- Robot shoulder: holds the upright first joint's drive and carries the level second joint. 500 a year, IP54.
- Datum: where the axes cross, z up, x along the second.
- Drive, fitted from below: 115 mm across up to a seat at z = -61, with sixteen M4 on a 102 mm circle and a 3 mm pin on radius 52 at 11.25°. Above the seat its body is 94 mm across to z = 11; other parts need 100 mm to z = 44 and 85 mm to z = 78.
- Shaft seal, 117 mm outside, 3.5 wide, at the lower mouth; the fixed base ends at z = -90.5.
- Second joint: sensor rim 111 mm across, end face at x = 75, moving housing from x = 87. Eight M4 and four 5 mm dowels enter radially at x = 80.5, every 30° from 15° off upright; the dowels at 15, 105, 195 and 255°, turning toward -y. A rubber band, 12 wide and 3 thick, covers them; its edges are bevelled by 0.5 and lie flush.
- The drive's rear must be reachable under a screwed cover.
- A cable about 6 mm thick runs inside, from the drive's rear down beside the drive and out along the second axis.
- Load: 210 N m about either axis.

Two hollow barrels meet at right angles here. I have them sand cast in A356 round a core, with 4 mm walls, and mill only the seats. The neck below the drive's seat is thicker, 11 to 12 mm, and so is the branch's end round the sensor. From solid, most of the block would become chips.

The drive lands on a ring 9 mm thick, threaded for its M4 screws, and a 94 mm bore in that ring centres it. Below it the bore is 116 mm, so the 115 mm flange passes. The seal gets its own 117 mm seat at the mouth.

The side branch is 130 mm across and ends at x = 86.5, which leaves 0.5 mm to the moving housing. Under the band's rebate 7 mm of wall remains round the sensor. Each dowel carries 210 / (4 × 0.0555) = 946 N; on 5 × 6.5 mm that is 29 MPa, which the casting takes easily.

The rear is cut off at a slant, high over the branch and low at the back. The branch keeps its metal, and a hand gets at the drive from behind. Four flat seats inside the rim take the cover's tabs, with countersunk M2.5 holes.

The part in build123d (millimetres):

```python
"""J1 housing."""

import math
from functools import cache
from types import SimpleNamespace as Sizes
from build123d import *

ELBOW_Y, ARM_Y, CRANK = 6, 160, 143  # J4 and the upper arm beside J1; the forearm's end beside J4
GAP = 0.5  # between two links at a joint
CLEAR = {2.5: 2.9, 3: 3.4, 4: 4.5, 5: 5.5, 6: 6.6, 8: 9}
SUNK_HEAD = 2.24
SUNK = 0.5  # a countersunk head lies so far under a curved skin
TIGHT = 0.02
LEAD_IN = 0.5
PIN = 3
PIN_SUNK = 5.5
INDEX_NOTCH = (1.5, 2)  # wide, long
OUTPUT_Z = 5
SENSOR_END = -12
SEAL_W = 4
SOCKET_DEPTH, SHOULDER_W = -SENSOR_END - GAP, 5
RIM_SCREWS = 12
RIM_SCREW_Z = -6.5
RIM_DOWELS = (15, 105, 195, 255)
DOWEL_HOLE = 4.99  # reamed through link and sensor together, with the rim on its shoulder: an m6 dowel is 0.006 to 0.022 tight in both
WINDOW_W = 6
CARRIER_FLANGE = 3
CARRIER_WALL = 2
SEAT_RING = 9
WAVE_SPRING = 0.8
PILLAR_R = 30.5
TOP_PILLAR = 10
BRAKE_FLANGE = 3
BRAKE_NOTCH = 9
RING_W = 5
CHIP = 1
TUBE_BEARING_W = 4
PCB = 1.6


def module(**given):
    g = Sizes(**given)
    g.seat = OUTPUT_Z + g.out_z
    g.ledge = g.seat + CARRIER_FLANGE
    g.input_end = OUTPUT_Z - 1 + g.length
    g.stack_z = g.input_end + 2
    g.wall = g.stack_z + g.stack + g.overhang + 1.5
    g.rear = g.wall + g.bearing_w + 2.5
    g.bearing_z, g.bearing_sizes = g.rear - WAVE_SPRING - g.bearing_w, (g.journal, g.bearing_d, g.bearing_w)
    g.reader = g.rear + BRAKE_FLANGE + g.pillar
    g.motor_ring, g.output_ring = g.reader - 2 * CHIP - RING_W, g.reader + PCB + 2 * CHIP
    g.board = g.reader + PCB + TOP_PILLAR
    g.web, g.relief = OUTPUT_Z - g.hub, g.shaft + 2
    g.tube_z, g.tube_bearing = g.web + 1.5, g.reader + (PCB - TUBE_BEARING_W) / 2
    g.neck_bore, g.seal_bore, g.sensor_d, g.carrier_d = g.flange_d + 1, g.flange_d + 2, g.flange_d - 4, g.body + 2 * CARRIER_WALL
    g.tail, g.flats, g.ring_seat = g.journal - 0.5, g.journal - 1.6, g.journal - 2
    g.window_r = g.recess / 2 - WINDOW_W / 2 - 0.5
    g.lead_r, g.disc = g.motor / 2 - 4.3, min(g.coil - 6, 2 * PILLAR_R - BRAKE_NOTCH - 3)
    return g


MODULE = {  # torque: the motor's, without end; kt: its N m an ampere; peak = kt x amps x ratio x 0.75; gear: the reducer's average and peak limits
    # back-EMF at the joint's top speed, kt x ratio x speed: 39.3, 37.7 and 37.3 V, of the 43.7 V that cable and bridge leave of 48; awg: of its two leads a phase
    25: module(size=25, flange_d=115, flange_t=9, circle=102, screws=16, m=4, body=90, depth=27.5, out_z=21, length=55.5, bore=29, shaft=35, out_d=76, out_circle=62, out_m=5, in_d=42, in_circle=35.5,
               motor=85, stack=23, overhang=5.5, air=63, rotor_bore=51, rim=2.2, journal=25, bearing_d=37, bearing_w=7, bearing=6805, hollow=21, coil=71, pillar=22, hub=9, recess=91, spoke=3.5, rim_circle=101,
               torque=2.4, kt=0.125, amps=18.7, awg=18, brake=2, ratio=120, gear=(140, 217), rated=140, peak=210, grams=(1428, 420, 200, 291, 170, 191, 400)),
    20: module(size=20, flange_d=95, flange_t=8, circle=84, screws=16, m=3, body=74, depth=25.5, out_z=19, length=51.5, bore=21, shaft=26, out_d=62, out_circle=48, out_m=4, in_d=34, in_circle=27.5,
               motor=70, stack=18, overhang=5, air=51, rotor_bore=40, rim=2, journal=20, bearing_d=32, bearing_w=7, bearing=6804, hollow=16, coil=56, pillar=20, hub=9, recess=74, spoke=3, rim_circle=None,
               torque=1.25, kt=0.12, amps=10.6, awg=20, brake=1, ratio=100, gear=(64, 107), rated=64, peak=95, grams=(938, 276, 120, 161, 110, 113, 180)),
    17: module(size=17, flange_d=84, flange_t=7, circle=74, screws=12, m=3, body=64, depth=28.5, out_z=20, length=56.5, bore=19, shaft=24, out_d=54, out_circle=42, out_m=3, in_d=32, in_circle=25.5,
               motor=60, stack=10, overhang=4.5, air=43, rotor_bore=33, rim=1.8, journal=17, bearing_d=26, bearing_w=5, bearing=6803, hollow=13, coil=48, pillar=18, hub=8, recess=63, spoke=2.5, rim_circle=73,
               torque=0.5, kt=0.095, amps=7.1, awg=22, brake=0.6, ratio=100, gear=(51, 70), rated=31, peak=50, grams=(680, 200, 120, 68, 70, 54, 140)),
}
WALL = 4
LIGHT_WALL = 3.5
CAP_SCREW_DROP, CAP_SCREW_WELL = 6.5, 5.8  # under the seam; across
TAB_W = 9
TAB_TIP = 4.5
TAB_SEAT = 3
TAB_GRIP = 2.7
TAB_POCKET = 16
BAND_WALL = 0.046
BAND_W = 12
SHIELD_EDGE = 7
NECK = {1: 90, 2: 73, 3: 78, 4: 95, 5: 66, 6: 63}
NECK_LAND = {6: 5}
TUBE_FACE, COLLAR_R, FOREARM_FACE, FOREARM_R, WRIST_NECK_R = 88, 66.5, 63, 51, 46
HOUSING = {  # barrel and branch: (radius, station); lid: (radius, z); seam: (x, z); tongue: (half width, z of its end); screws: angles from the branch
    1: Sizes(g=MODULE[25], mate=MODULE[25], barrel=((69, -NECK[1]), (70.5, -60), (72, -22), (70.5, 25), (67, 58), (60, 82), (50, 98)), step=1.6, lid=(41, 107),
             branch=((63, 0), (63.5, 45), (65, ARM_Y - NECK[2] - GAP)), blend=3, seam=((-72, -4), (66, 69)), tongue=(22, 51), screws=(50, 140, -50, -140)),
    2: Sizes(g=MODULE[25], mate="tube", barrel=((65, -NECK[2]), (67.5, -42), (68.5, -5), (66, 35), (59.5, 62), (52, 78), (44, 90)), step=1.6, lid=(35, 101),
             branch=((72.5, 20), (70, 55), (COLLAR_R, TUBE_FACE)), blend=0, seam=((-68, 25), (0, 25), (54, 75)), tongue=(19, 52), screws=(85, 150, -85, -150)),
    3: Sizes(g=MODULE[20], mate="tube", barrel=((57, -NECK[3]), (62, -48), (65.5, -15), (66, 10), (63.5, 42), (57, 68), (47, 87)), step=1.6, lid=(38, 98),
             branch=((72.5, 20), (70, 55), (COLLAR_R, TUBE_FACE)), blend=0, seam=((-66, 26), (0, 26), (55, 75)), tongue=(19, 48), screws=(85, 150, -85, -150)),
    4: Sizes(g=MODULE[17], mate=MODULE[20], barrel=((WRIST_NECK_R, -NECK[4]), (52.5, -66), (57, -32), (57, 5), (55, 42), (50, 70), (41.5, 90)), step=1.6, lid=(33, 99),
             branch=((54, 0), (55, 38), (57, ARM_Y - ELBOW_Y - NECK[3] - GAP)), blend=6, seam=((-58, -16), (50, 64)), tongue=(14, 52), screws=(60, 145, -60, -145)),
    5: Sizes(g=MODULE[17], mate="forearm", barrel=((WRIST_NECK_R, -NECK[5]), (53, -36), (56.5, -2), (55.5, 24), (51.5, 48), (44, 69), (36.5, 81)), step=1.6, lid=(28.5, 91),
             branch=((53, 0), (52.5, 30), (FOREARM_R, FOREARM_FACE)), blend=5, seam=((-56, 8), (49, 58)), tongue=(14, 46), screws=(75, 140, -75, -140)),
    6: Sizes(g=MODULE[17], mate=MODULE[17], barrel=((45.5, NECK_LAND[6] - NECK[6]), (46.6, -53), (49, -46), (50.3, -38), (51, -28), (51.5, -8), (50, 20), (46, 55), (39, 81)), step=5, lid=(30.5, 100),
             branch=((53.5, 11), (48, 45), (WRIST_NECK_R, CRANK - NECK[5] - GAP)), blend=0, seam=((-51, 3), (46, 57)), tongue=None, screws=(55, 150, -55, -150)),
}
FLANGED = {  # branches that take a bolted flange; the tube's screws lean outward, so that a straight driver passes its other flange
    "tube": Sizes(angles=[18 + 36 * k for k in range(10)], m=5, circle=109, lean=8, skew={}, grip=12.5, pin=180, pilot=98, opening=92, ring=11),
    "forearm": Sizes(angles=[22.5 + 45 * k for k in range(8)], m=4, circle=83, lean=0, grip=5.5, pin=0, pilot=74, opening=68, ring=9,
                     skew={22.5: -20, 337.5: 20}),  # the two on the crank's side lean apart, so that a straight driver passes over and under it
}
PILOT_BORE = 3.5
UP, DOWN = (Align.CENTER, Align.CENTER, Align.MIN), (Align.CENTER, Align.CENTER, Align.MAX)
CUT = Mode.SUBTRACT


def chamfered(profile):
    """The corners of a closed profile; a third number chamfers that corner."""
    points = []
    for before, corner, after in zip([profile[-1], *profile], profile, [*profile[1:], profile[0]]):
        if len(corner) == 2:
            points.append(corner)
            continue
        for other in (before, after):
            share = corner[2] / math.dist(corner[:2], other[:2])
            points.append(tuple(c + (o - c) * share for c, o in zip(corner[:2], other)))
    return points


def section(profile, plane=Plane.XZ):
    with BuildSketch(plane) as sketch:
        with BuildLine():
            Polyline(*chamfered(profile), close=True)
        make_face()
    return sketch.sketch


def ring(inner, outer, z0, z1):
    return section([(inner / 2, z0), (outer / 2, z0), (outer / 2, z1), (inner / 2, z1)])


def polar(r, angle, z=0):
    return (r * math.cos(math.radians(angle)), r * math.sin(math.radians(angle)), z)


def bolt_circle(d, n, z, start=0):
    return [polar(d / 2, start + 360 * k / n, z) for k in range(n)]


def facing_down(points):
    return [Pos(*p) * Rot(180, 0, 0) for p in points]


def radial(r, angle, z):
    """A place whose z points away from the axis."""
    return Rot(0, 0, angle) * Pos(r, 0, z) * Rot(0, 90, 0)


def drill(places, d, depth):
    with Locations(*places):
        Cylinder(d / 2, depth, align=DOWN, mode=CUT)


def pin_seats(places):
    drill(places, PIN - TIGHT, PIN_SUNK)


def countersink(places, m, depth, lift=1.5):
    """For an ISO 10642 screw with the top of its head at each place."""
    head, shank = SUNK_HEAD * m / 2, CLEAR[m] / 2
    tool = revolve(section([(0, lift), (head + lift, lift), (shank, shank - head), (shank, -depth), (0, -depth)]), Axis.Z, mode=Mode.PRIVATE)
    with Locations(*places):
        add(tool, mode=CUT)


def inset(rows, wall):
    """Rows of (radius, station), so far inside the given ones."""
    near = [(rows[max(k - 1, 0)], rows[min(k + 1, len(rows) - 1)]) for k in range(len(rows))]
    return [(r - wall * math.hypot(1, (b[0] - a[0]) / (b[1] - a[1])), s) for (r, s), (a, b) in zip(rows, near)]


@cache
def sleeve(k, wall):
    """The barrel without its lid, so far under the skin."""
    rows = [(-r, z) for r, z in inset(HOUSING[k].barrel, wall)]
    with BuildPart() as body:
        with BuildSketch(Plane.XZ):
            with BuildLine():
                Spline(*rows)
                Polyline(rows[-1], (0, rows[-1][1]), (0, rows[0][1]), rows[0])
            make_face()
        revolve(axis=Axis.Z)
    return body.part


@cache
def branch(k, wall=0, short=0):
    h = HOUSING[k]
    rows = [(x, -r) for r, x in inset(h.branch, wall)]
    rows[0], rows[-1] = (rows[0][0] + wall, rows[0][1]), (rows[-1][0] - short, rows[-1][1])
    with BuildPart() as body:
        with BuildSketch(Plane.XZ) as sketch:
            with BuildLine():
                Spline(*rows)
                Polyline(rows[-1], (rows[-1][0], 0), (rows[0][0], 0), rows[0])
            make_face()
            if not h.blend:  # the rounded top of the shield
                fillet(sketch.vertices().sort_by(Axis.Y)[0], SHIELD_EDGE - wall)
        revolve(axis=Axis.X)
    return body.part


def seam_z(k, x):
    seam = HOUSING[k].seam
    (x0, z0), (x1, z1) = seam[:2] if x < seam[1][0] else seam[-2:]
    return z0 + (z1 - z0) * (x - x0) / (x1 - x0)


def over_seam(k, lift, reach=120):
    """All that lies beyond the cap's seam, lifted so far."""
    line = [(x, seam_z(k, x) + lift) for x in (-reach, *(x for x, _ in HOUSING[k].seam[1:-1]), reach)]
    with BuildPart() as body:
        extrude(section([*line, (reach, 2 * reach), (-reach, 2 * reach)]), reach, both=True)
    return body.part


@cache
def tab_seats(k):
    """Radius, angle and z at which each screw meets a tab of the cap, all round the slanted seam."""
    curve = Edge.make_spline([Vector(r, z) for r, z in HOUSING[k].barrel])
    skin = [curve @ (i / 600) for i in range(601)]
    near_seam = lambda a, lift: min(skin, key=lambda p: abs(p.Y - seam_z(k, polar(p.X, a)[0]) - lift))
    return [(round(near_seam(a, TAB_W / 3).X - TAB_SEAT, 1), a, round(near_seam(a, -CAP_SCREW_DROP).Y)) for a in HOUSING[k].screws]


def cap_inserts(k):
    return [radial(*seat) for seat in tab_seats(k)]


def cap_screws(k):
    return [place * Pos(0, 0, TAB_GRIP) * Rot(0, 0, 30) for place in cap_inserts(k)]


def branch_face(k):
    """The branch's end face, with z pointing out."""
    return radial(HOUSING[k].branch[-1][1], 0, 0)


def socket_face(k):
    """The same face, turned as the sensor that plugs into it."""
    return branch_face(k) * Rot(0, 0, 180)


RIM_ANGLES = [a for k in range(RIM_SCREWS) if (a := 360 * (k + 0.5) / RIM_SCREWS) not in RIM_DOWELS]


def rebate(r):
    """The radius on which the seam band lies, where the link's is r."""
    return round(r - BAND_WALL * r + LEAD_IN, 1)


def rim_places(r, angles):
    """The radial screws or dowels that hold a sensor's rim in a socket whose mouth is at z = 0, under a band of this radius."""
    return [radial(rebate(r) - SUNK, a, RIM_SCREW_Z + GAP) for a in angles]


def sensor_socket(place, g, r):
    """Bore, shoulder, screw holes and dowel holes for the torque sensor of the neighbouring joint."""
    bore = g.sensor_d / 2
    cut = [(0, 1), (bore + LEAD_IN + 1, 1), (bore, -LEAD_IN), (bore, -SOCKET_DEPTH), (bore - SHOULDER_W, -SOCKET_DEPTH), (bore - SHOULDER_W, -BAND_W - 2), (0, -BAND_W - 2)]
    add(place * revolve(section(cut), Axis.Z, mode=Mode.PRIVATE), mode=CUT)
    countersink([place * p for p in rim_places(r, RIM_ANGLES)], 4, r - bore)
    drill([place * p * Pos(0, 0, 1) for p in rim_places(r, RIM_DOWELS)], DOWEL_HOLE, r - bore)


def branch_ring(k):
    """Depth and opening of the ring that ends the branch."""
    mate = HOUSING[k].mate
    return (FLANGED[mate].ring, FLANGED[mate].opening) if isinstance(mate, str) else (SOCKET_DEPTH + WALL, mate.sensor_d - 2 * SHOULDER_W)


def flange_screws(f, face, rise):
    """Places on the screws' axes, so far from a flange's face whose z points toward their heads."""
    return [face * Pos(*polar(f.circle / 2, a)) * Rot(f.skew.get(a, 0), 0, 0) * Rot(0, 0, a) * Rot(0, f.lean, 0) * Pos(0, 0, rise) for a in f.angles]


def branch_pin(k):
    f = FLANGED[HOUSING[k].mate]
    return branch_face(k) * Pos(*polar(f.circle / 2, f.pin))


def branch_notch(k):
    return branch_face(k) * Pos(-HOUSING[k].branch[-1][0], 0, 0)


def carrier_pin(g, z):
    return facing_down([polar(g.circle / 2 + 1, 180 / g.screws, z)])[0]


@cache
def housing_skin(k):
    """Barrel and branch, before the cap's seam is cut."""
    with BuildPart() as skin:
        add(sleeve(k, 0))
        add(branch(k))
        if HOUSING[k].blend:
            fillet([e for e in skin.edges().filter_by(GeomType.BSPLINE) if e.bounding_box().size.Y > 1], HOUSING[k].blend)
        if k in NECK_LAND:
            with Locations((0, 0, -NECK[k])):
                Cylinder(HOUSING[k].barrel[0][0], NECK_LAND[k], align=UP, rotation=(0, 0, 180))
    return skin.part


@cache
def housing_room(k):
    """The cored room behind the reducer's seat"""
    g, (depth, opening) = HOUSING[k].g, branch_ring(k)
    floor, wall = g.ledge + SEAT_RING - NECK[k], LIGHT_WALL if k > 2 else WALL
    with BuildPart() as side:
        add(branch(k, WALL if k == 4 else wall, depth))  # the elbow's branch carries the torque of J3
        with Locations(branch_face(k)):
            Cylinder(opening / 2, depth + 1, align=DOWN)
        with Locations((0, 0, floor)):  # the wall round the reducer
            Cylinder(g.neck_bore / 2 + WALL, NECK[k], align=DOWN, rotation=(0, 0, 180), mode=CUT)
    with BuildPart() as room:
        add(sleeve(k, wall))
        split(bisect_by=Plane.XY.offset(floor))
        add(side.part)
        with Locations(*cap_inserts(k)):  # pads with stock for the seats of the cap's tabs
            with Locations((TAB_TIP, 0, -2)):
                Box(2.5 * TAB_W, TAB_W + 4, WALL + 2, align=(Align.MAX, Align.CENTER, Align.MIN), mode=CUT)
    return room.part


@cache
def make_housing(k):
    h, g, face = HOUSING[k], HOUSING[k].g, branch_face(k)
    neck, ledge, seal, bore, seat = -NECK[k], g.ledge - NECK[k], g.seal_bore / 2, g.neck_bore / 2, g.carrier_d / 2
    with BuildPart() as housing:
        add(housing_skin(k))
        add(over_seam(k, 0), mode=CUT)
        add(housing_room(k), mode=CUT)
        revolve(section([(0, neck - 1), (seal + LEAD_IN + 1, neck - 1), (seal, neck + LEAD_IN), (seal, neck + SEAL_W), (bore, neck + SEAL_W), (bore, ledge),
                         (seat, ledge, LEAD_IN), (seat, ledge + SEAT_RING + 1), (0, ledge + SEAT_RING + 1)]), Axis.Z, mode=CUT)
        drill(facing_down(bolt_circle(g.circle, g.screws, ledge)), g.m, SEAT_RING + 1)
        pin_seats([carrier_pin(g, ledge)])
        if isinstance(h.mate, str):
            f = FLANGED[h.mate]
            pilot = [(0, 1), (f.pilot / 2 + LEAD_IN + 1, 1), (f.pilot / 2, -LEAD_IN), (f.pilot / 2, -PILOT_BORE), (0, -PILOT_BORE)]
            add(face * revolve(section(pilot), Axis.Z, mode=Mode.PRIVATE), mode=CUT)
            drill(flange_screws(f, face, 1), f.m, f.ring + 3)
            pin_seats([branch_pin(k)])
            drill([branch_notch(k)], *INDEX_NOTCH)
        else:
            r = h.branch[-1][0]
            add(face * revolve(ring(2 * rebate(r), 2 * r + 2, -BAND_W, 1), Axis.Z, mode=Mode.PRIVATE), mode=CUT)  # the band's rebate
            sensor_socket(socket_face(k), h.mate, r)
        for r, a, z in tab_seats(k):  # flat seats for the cap's tabs
            with BuildSketch(Plane.XY.offset(z - TAB_TIP - GAP)):
                with Locations(polar(r - TAB_POCKET / 2, a)):
                    SlotCenterToCenter(TAB_W - 1, TAB_POCKET, rotation=a + 90)
            extrude(amount=100, mode=CUT)
        drill([p * Rot(180, 0, 0) for p in cap_screws(k)], CAP_SCREW_WELL, WALL + 2)
        countersink(cap_screws(k), 2.5, TAB_GRIP + 1, 0.08)
    return housing.part


result = make_housing(1)
```
